A gramophone's spring motor runs between two plates, and this is the lower one. Positions are x, y in mm from the platter spindle. Pressed in are thrust bearings with 9 mm spigots at (0, 0) and (11.8, -36.2) and a bush of 9 mm outside diameter at (-17.2, 37.0). The spring arbor's 9.95 mm end turns at (50, 47.4), only during winding, and a hand-turned 5.95 mm speed shaft at (43, -43). Three pillars with 6.95 mm spigots, 2.5 mm long, stand at (-45, -40), (92, -30) and (4, 98), held by M4 screws from below, each with a 9 mm washer. A small post takes two M3 screws at (30.8, -13.2) and (40.8, -13.2). Someone leaning on the crank can put 230 N sideways on the arbor's end. The motor must lift out through a 224 mm square opening centred on the spindle, and the product is short of mass. We need 400 a year.

Gear centres decide how this plate is made. The outline is laser-cut from 3 mm S235, but the bearing and pillar holes are drilled and reamed in one jig, so their spacing doesn't rest on a cut edge.

The arbor and the speed shaft run straight in the steel, in 10 and 6 mm holes. Both turn seldom and slowly, and 230 N on 10 × 3 mm is under 8 MPa, so bushes would add nothing. The pillar holes are 7 mm. At 3 mm thick the plate is deeper than the 2.5 mm spigots, so the screws clamp the plate and don't bottom on the spigot ends. The post's screws get 3.4 mm clearance holes.

The outline is a four-cornered shape drawn round the three pillars, with rounded corners, and it passes the opening. Three round windows of 30, 36 and 52 mm take out about 90 g where no bearing sits. The plate is tumbled and zinc-plated.

CAD program (CadQuery, mm):

```python
"""Bottom plate."""

from math import acos, atan2, cos, degrees, radians, sin
import cadquery as cq

WORM, WINDING_WHEEL = (1.25, 8, 0, -45), (1.25, 32, 0, -45)
GREAT_WHEEL, SECOND_PINION = (1, 119, 0, 0), (1, 17, 0, 0)
SECOND_WHEEL, SPINDLE_PINION = (0.8, 85, 0, 0), (0.8, 17, 0, 0)
GOVERNOR_WHEEL, GOVERNOR_PINION = (0.5, 120, -0.3, -30), (0.5, 12, 0.3, 30)  # fibre on steel, helical for quiet; the thrust seats the governor on its ball
PLATE = 3
BUSH_WALL = 2
CRANK_Y = 12


def pitch_radius(gear):
    return gear[0] * gear[1] / 2 / cos(radians(gear[3]))


def polar(r, angle):
    return cq.Vector(r * cos(radians(angle)), r * sin(radians(angle)))


def bearing(v):
    return degrees(atan2(v.y, v.x))


def apex(base, first, second):
    """The point that lies first from the origin and second from base, to the left of base."""
    return polar(first, bearing(base) + degrees(acos((first**2 + base.Length**2 - second**2) / (2 * first * base.Length))))


ARBOR = cq.Vector(50, CRANK_Y + pitch_radius(WORM) + pitch_radius(WINDING_WHEEL))
SECOND = apex(ARBOR, pitch_radius(SECOND_WHEEL) + pitch_radius(SPINDLE_PINION), pitch_radius(GREAT_WHEEL) + pitch_radius(SECOND_PINION))
GOVERNOR = polar(pitch_radius(GOVERNOR_WHEEL) + pitch_radius(GOVERNOR_PINION), -72)
SPEED = (43, -43)
PILLARS, PILLAR_SPIGOT = [(-45, -40), (92, -30), (4, 98)], (7, 2.5)
PLATE_EDGE = [(-64, -52, 11), (104, -52, 20), (104, 30, 30), (0, 116, 11)]
WINDOWS, BOTTOM_WINDOW = [((-22, -22), 30), ((20, 64), 36)], ((64, 8), 52)
ARBOR_PIVOT = 10
PAD_R = 16
PAD_ARM = 24
PAD_BAR = (5, 8)
PAD_POST = (16, 8, 18)
POST_SCREW = 5


def outline(points, thickness):
    """A plate through points (x, y, corner radius)."""
    plate = cq.Workplane("XY").polyline([p[:2] for p in points]).close().extrude(thickness)
    for x, y, r in points:
        corner = cq.selectors.NearestToPointSelector((x, y, thickness / 2))
        plate = plate.edges("|Z").edges(corner).fillet(r)
    return plate


PAD = GOVERNOR + cq.Vector(0, PAD_R)
PAD_PIVOT = PAD + cq.Vector(PAD_ARM, 0)
POST_AT = PAD_PIVOT + cq.Vector(0, (PAD_BAR[0] + 1 + PAD_POST[1]) / 2)
POST_SCREWS = [POST_AT + cq.Vector(x, 0) for x in (-POST_SCREW, POST_SCREW)]
COMMON_SEATS = [(ARBOR, ARBOR_PIVOT), (SECOND, 5 + 2 * BUSH_WALL), *((p, PILLAR_SPIGOT[0]) for p in PILLARS)]
BOTTOM_BEARINGS = [*COMMON_SEATS, ((0, 0), 9), (GOVERNOR, 9), (SPEED, 6)]
BOTTOM_CUTS = [BOTTOM_WINDOW, *((p, 3.4) for p in POST_SCREWS)]
holes = [*BOTTOM_BEARINGS, *BOTTOM_CUTS]

part = outline(PLATE_EDGE, PLATE)
for at, d in [*holes, *WINDOWS]:
    part = part.pushPoints([at]).circle(d / 2).cutThruAll()

result = part
```
